- What it does: closes the window where four power wires leave a servo motor, and squeezes the rubber that seals it.
- Datum: the body's flat z = 0, window centre; x along the shaft, y across.
- Body: aluminium, flat 36 mm wide between rounded edges, ending at x = -8.2. Its wall is 3.0 mm thick at y = 0 and at least 5.4 mm beyond y = ±11, but for the tie screws' 3.4 mm holes, which run along x at y = ±16.5, 4.2 mm below the flat. Nothing may open into the bore.
- Gasket: 13.4 x 18.3 mm (long side along y), 1.5 mm thick.
- Grommet: 11.2 x 16.7 x 3.4 mm as moulded, resting on a bush at z = 1.8. Nipples 3.4 mm across and 1.8 mm high stand on a 5 mm square, one round each 1.8 mm wire.
- A 30 N tug on the wires pushes bush and grommet outward.
- Water jets, up to 85 °C; 20,000 a year.

Screws can't go beside the window's middle, where the wall is only 3 mm. Two M3 screws sit diagonally at y = ±12.5 instead, where blind threads 3.8 mm deep stay clear of the bore, and 0.8 mm clear of the tie screws' holes.

The cover is moulded in PBT-GF30 V0. It stands directly on the body, so a recess 1.15 mm deep, not the screws' torque, sets the gasket's squeeze. A well of 10.6 x 15.5 mm grips the larger grommet from all sides, and its roof at z = 5.2 meets the grommet's top: 1.8 + 3.4 mm. The roof is 1.8 mm thick, and the nipples fill its four 3.4 mm holes, so each wire leaves through rubber. The roof also stops the bush when the wires are pulled.

The block is 7 mm high on a foot of 19 x 33 x 2.8 mm. Two dimples from above and two slots from below thin out its solid ends, which would otherwise sink as they cool.

CAD program (build123d, mm):

```python
"""Power cover."""

import math
from build123d import *

DRAFT = 1  # degrees, on outer and inner walls; the dimples have twice as much
ROOT_R = 0.5  # in the corners of the slots from below
CLEAR = {2.5: 2.9, 3: 3.4}  # clearance hole of each screw
GASKET_ROOM = 1.15
GASKET_PLAY = 0.4
COVER_W = 16
COVER_L = 32
COVER_H = 7
COVER_R = 4
FOOT_W, FOOT_L, FOOT_H, FOOT_R = 19, 33, 2.8, 3
COVER_SCREWS, DIMPLES, DIMPLE_D = [(-4.2, 12.5), (4.2, -12.5)], [(4, 12), (-4, -12)], 5
DIMPLE_H, CORINGS, CORING = 4, [(-0.4, 12.6), (0.4, -12.6)], (1.6, 3.6)  # cored from below
POWER_PITCH = 5
WELL, WELL_R, COVER_TOP, NIPPLE_D = (10.6, 15.5), 2, 1.8, 3.4  # room for the grommet
POWER_GASKET = (13.4, 18.3)
UP = (Align.CENTER, Align.CENTER, Align.MIN)


def slope(length, angle):
    return length * math.tan(math.radians(angle))


with BuildPart() as cover:
    with BuildSketch():
        with Locations(((FOOT_W - COVER_W) / 2, 0)):
            RectangleRounded(FOOT_W, FOOT_L, FOOT_R)
    extrude(amount=FOOT_H, taper=DRAFT)
    fillet(cover.faces().sort_by(Axis.Z)[-1].edges(), 1.2)
    with BuildSketch():
        RectangleRounded(COVER_W - 0.1, COVER_L, COVER_R)
    extrude(amount=COVER_H, taper=DRAFT)
    fillet(cover.faces().sort_by(Axis.Z)[-1].edges(), 0.5)
    with BuildSketch():  # the cover seats on the body, and this recess sets the gasket's squeeze
        RectangleRounded(*[side + 2 * GASKET_PLAY for side in POWER_GASKET], FOOT_R + GASKET_PLAY)
    extrude(amount=GASKET_ROOM, taper=DRAFT, mode=Mode.SUBTRACT)
    with BuildSketch(Plane.XY.offset(GASKET_ROOM)):
        RectangleRounded(*WELL, WELL_R)
    extrude(amount=COVER_H - COVER_TOP - GASKET_ROOM, taper=DRAFT, mode=Mode.SUBTRACT)
    with BuildSketch():
        with Locations(*CORINGS):
            RectangleRounded(*CORING, ROOT_R)
    extrude(amount=COVER_H - COVER_TOP, taper=DRAFT, mode=Mode.SUBTRACT)
    with Locations(*COVER_SCREWS):
        Cone(CLEAR[3] / 2, CLEAR[3] / 2 + slope(COVER_H, DRAFT), COVER_H, align=UP, mode=Mode.SUBTRACT)
    with BuildSketch(Plane.XY.offset(COVER_H)):
        with Locations(*DIMPLES):
            Circle(DIMPLE_D / 2)
    extrude(amount=-DIMPLE_H, taper=2 * DRAFT, mode=Mode.SUBTRACT)
    with GridLocations(POWER_PITCH, POWER_PITCH, 2, 2):
        Hole(NIPPLE_D / 2)

result = cover.part
```
